- One layer of the 96 mm iron stack of a two-phase stepper motor, 1.8 degrees a step; 955,000 a year.
- Rotor inside: 52 mm across, 50 teeth with grooves 1.9 wide, at least 0.08 mm of air all round when centred; tolerances, side load and the magnets' pull can put it up to 0.065 mm off centre, and it must still run free.
- Spigots of 52.18 mm press into the stack's bore at both ends.
- Eight coils, each of 28 turns of wire 0.95 mm over its enamel, wound in place by a needle; 0.3 mm of insulation and play against the iron.
- Four M4 tie screws pass at (−24, 38) mm from the axis and every quarter turn.
- The housing ends are 86 mm across at their widest, with corners relieved to 56 mm bands; the stack, with a 0.3 mm coat, must stay inside that section.
- The field alternates at up to 833 Hz.
- The stack must hold together for handling before it is clamped.

Alternating flux asks for thin insulated sheets, and nearly a million a year asks for a progressive die. I take 0.5 mm M400-50A.

Eight poles stand 45 degrees apart. That is 6.25 rotor teeth, so neighbouring poles are a quarter tooth out of step, which gives the two phases their four steps a tooth. Each pole has six teeth with grooves 1.9 mm wide and 1.2 deep. The 52.16 mm bore leaves the 0.08 mm of air, and 0.015 mm on the near side with the rotor furthest off centre. Sheets stacked as punched can step inward by more than that, so the bore must be honed once the stack is wound and varnished, to between 52.16 and 52.175 mm: no less for the rotor, no more for the spigots.

The poles are 10 mm wide. Their flux splits two ways, so the yoke needs 5 mm, and it has 5.1 mm beside the pole. The slots reach 38 mm from the axis and leave over 4 mm between finished coils for the needle; it enters by a 3.2 mm mouth with broken corners.

Four half-sheared pegs, 2 mm across and 0.02 mm tight, lock each sheet to the next. The outline lies 0.5 mm inside the housing's section, which leaves room for the coat.

The model, in FreeCAD:

```python
"""Stator sheet."""

import math
import FreeCAD as App
import Part
from FreeCAD import Vector

FRAME = 86
BAND = 56  # what the corner reliefs leave of each side
BAND_R = 5
RELIEF_R = 7
TIE_X, TIE_Y = -24, 38
TIES = [(TIE_X, TIE_Y), (-TIE_Y, TIE_X), (-TIE_X, -TIE_Y), (TIE_Y, -TIE_X)]
TIE_HOLE_D = 4.5
CAST_R = 1
SHEET_T = 0.5
LOCK_D, LOCK_H, LOCK_TIGHT = 2, 0.3, 0.02  # half-sheared pegs; their bare flanks also earth every stator sheet
STATOR_LOCKS = [(38, 0), (0, 38), (-38, 0), (0, -38)]
SHEET_INSET = 0.5
POLES = 8
POLE_W = 10
POLE_TEETH = 6
POLE_TOOTH_PITCH = 7
SHOE_BACK = 29.7
SLOT_R, SLOT_LEAN = 38, 9
SLOT_CORNER, MOUTH_CHAMFER = 0.8, 0.6  # the liner curves round the mouth's broken corners
SLOT_MOUTH = 3.2
TOOTH_GAP, TOOTH_DEPTH = 1.9, 1.2  # on the rotor too; teeth 0.4 of their pitch wide keep the detent torque low
ROTOR_D = 52  # ground to -0.01
AIR_GAP = 0.08  # the least
BORE_D = ROTOR_D + 2 * AIR_GAP

Z = Vector(0, 0, 1)


def slope(degrees):
    return math.tan(math.radians(degrees))


def rounded_face(corners):
    """The face of a polygon given as (point, corner radius) pairs."""
    arcs, ends = [], []
    for i, (p, r) in enumerate(corners):
        if not r:
            arcs.append(None)
            ends.append((p, p))
            continue
        a = (corners[i - 1][0] - p).normalize()
        b = (corners[(i + 1) % len(corners)][0] - p).normalize()
        half = a.getAngle(b) / 2
        start, end = p + a * (r / math.tan(half)), p + b * (r / math.tan(half))
        middle = p + (a + b).normalize() * (r / math.sin(half) - r)
        arcs.append(Part.Arc(start, middle, end).toShape())
        ends.append((start, end))
    edges = []
    for i, arc in enumerate(arcs):
        if arc:
            edges.append(arc)
        edges.append(Part.LineSegment(ends[i][1], ends[(i + 1) % len(ends)][0]).toShape())
    return Part.Face(Part.Wire(edges))


def disc(radius, x=0, y=0):
    return Part.Face(Part.Wire(Part.Circle(Vector(x, y, 0), Z, radius).toShape()))


def outline(inset=0.0):
    """The body's section: a square whose corners are relieved for the mounting screws."""
    across, band = FRAME / 2 - inset, BAND / 2 - inset
    outer_r, relief_r = max(BAND_R - inset, CAST_R), RELIEF_R + inset
    corners = []
    for k in range(4):
        turn = App.Rotation(Z, 90 * k)
        corners += [
            (turn.multVec(Vector(across, band, 0)), outer_r),
            (turn.multVec(Vector(band, band, 0)), relief_r),
            (turn.multVec(Vector(band, across, 0)), outer_r),
        ]
    return rounded_face(corners)


def slot():
    """The winding slot that lies about +X, between two poles, with its mouth."""
    half, lean = 180 / POLES, slope(SLOT_LEAN)
    sin, cos = math.sin(math.radians(half)), math.cos(math.radians(half))
    mouth, flank = SLOT_MOUTH / 2, POLE_W / 2
    root = (SLOT_R - flank * (sin - cos * lean)) / (cos + sin * lean)
    lip = Vector((SHOE_BACK - mouth * sin) / cos, mouth, 0)
    shoe_corner, root_corner = [Vector(x * cos + flank * sin, x * sin - flank * cos, 0) for x in (SHOE_BACK, root)]
    side = [
        (Vector(BORE_D / 2 - 1, mouth, 0), 0),
        (lip - Vector(MOUTH_CHAMFER, 0, 0), 0),
        (lip + (shoe_corner - lip).normalize() * MOUTH_CHAMFER, 0),
        (shoe_corner, SLOT_CORNER),
        (root_corner, SLOT_CORNER),
    ]
    mirrored = [(Vector(p.x, -p.y, 0), r) for p, r in side]
    return rounded_face(mirrored + [(Vector(SLOT_R, 0, 0), SLOT_CORNER)] + side[::-1])


def tooth_gap():
    """The round-bottomed gap between two teeth, about +X."""
    r, start, tip = TOOTH_GAP / 2, BORE_D / 2 - TOOTH_DEPTH, BORE_D / 2 + TOOTH_DEPTH
    a, b = Vector(start, -r, 0), Vector(tip - r, -r, 0)
    c, d = Vector(tip - r, r, 0), Vector(start, r, 0)
    return Part.Face(Part.Wire([
        Part.LineSegment(a, b).toShape(),
        Part.Arc(b, Vector(tip, 0, 0), c).toShape(),
        Part.LineSegment(c, d).toShape(),
        Part.LineSegment(d, a).toShape(),
    ]))


def pole_gaps():
    """The angles of the gaps between the stator's teeth."""
    return [360 * pole / POLES + POLE_TOOTH_PITCH * (k + 1 - POLE_TEETH / 2) for pole in range(POLES) for k in range(POLE_TEETH - 1)]


def stator_plan():
    winding_slot, gap = slot(), tooth_gap()
    plan = outline(SHEET_INSET).cut(disc(BORE_D / 2))
    plan = plan.cut([winding_slot.rotated(Vector(), Z, 360 * (k + 0.5) / POLES) for k in range(POLES)])
    plan = plan.cut([gap.rotated(Vector(), Z, angle) for angle in pole_gaps()])
    return plan.cut([disc(TIE_HOLE_D / 2, x, y) for x, y in TIES])


sheet = stator_plan().extrude(Vector(0, 0, SHEET_T))
sheet = sheet.cut([Part.makeCylinder(LOCK_D / 2, LOCK_H, Vector(x, y, 0)) for x, y in STATOR_LOCKS])
sheet = sheet.fuse([Part.makeCylinder((LOCK_D + LOCK_TIGHT) / 2, LOCK_H, Vector(x, y, SHEET_T)) for x, y in STATOR_LOCKS])

result = sheet.removeSplitter()
Part.show(result)
```
